A small robot that races on smooth indoor boards needs 2,000 tyres a year, which pupils can change by hand without glue. Each goes on an aluminium rim 54 mm across and 6 mm wide with 0.5 mm chamfered edges; the rim's inner face is dished inside 46 mm, and the outer face has holes that reach out to 43 mm and should stay in view. The tread must roll at about 60 mm diameter, a fixed side plate stands 10.5 mm from the rim's middle, and the drive gives 0.09 N m at stall.

Grip on smooth boards and a fit without glue both ask for soft, stretchy rubber. I use natural rubber, compression moulded.

The groove is 6 mm wide and 53 mm across, so the rim stretches it by 1 mm, or 1.9 %. At a modulus of about 3.5 MPa, the 33 mm² section pulls with 2.2 N and presses on the rim with 2π x 2.2 = 14 N in all. At a friction of 0.5 that holds 7 N, against 0.09 N m / 27 mm = 3.3 N at stall.

Lips 1.25 mm thick on each side come in to 50 mm and keep the tyre from walking off. They stretch 8 % to pass over the rim, which a hand can manage, and they leave the holes and the dish uncovered. A stretch of 6 % frees the tyre from the mould's core.

The total width is 8.5 mm, which leaves 6.25 mm to the side plate. Edges are rounded 0.8 mm.

CAD program (build123d, mm):

```python
"""Tyre."""

from build123d import *

WHEEL_D, TYRE_WIDTH, TYRE_BORE, TYRE_EDGE_R = 60, 8.5, 50, 0.8
TYRE_STRETCH = 1
DISC_D, RIM_WIDTH = 54, 6  # the rim lies in the tyre's groove

with BuildPart() as tyre:
    with BuildSketch(Plane.XZ):
        with Locations((TYRE_BORE / 2, 0)):
            RectangleRounded((WHEEL_D - TYRE_BORE) / 2, TYRE_WIDTH, TYRE_EDGE_R, align=(Align.MIN, Align.CENTER))
        Rectangle(DISC_D - TYRE_STRETCH, RIM_WIDTH, mode=Mode.SUBTRACT)
    revolve(axis=Axis.Z)

result = tyre.part
```
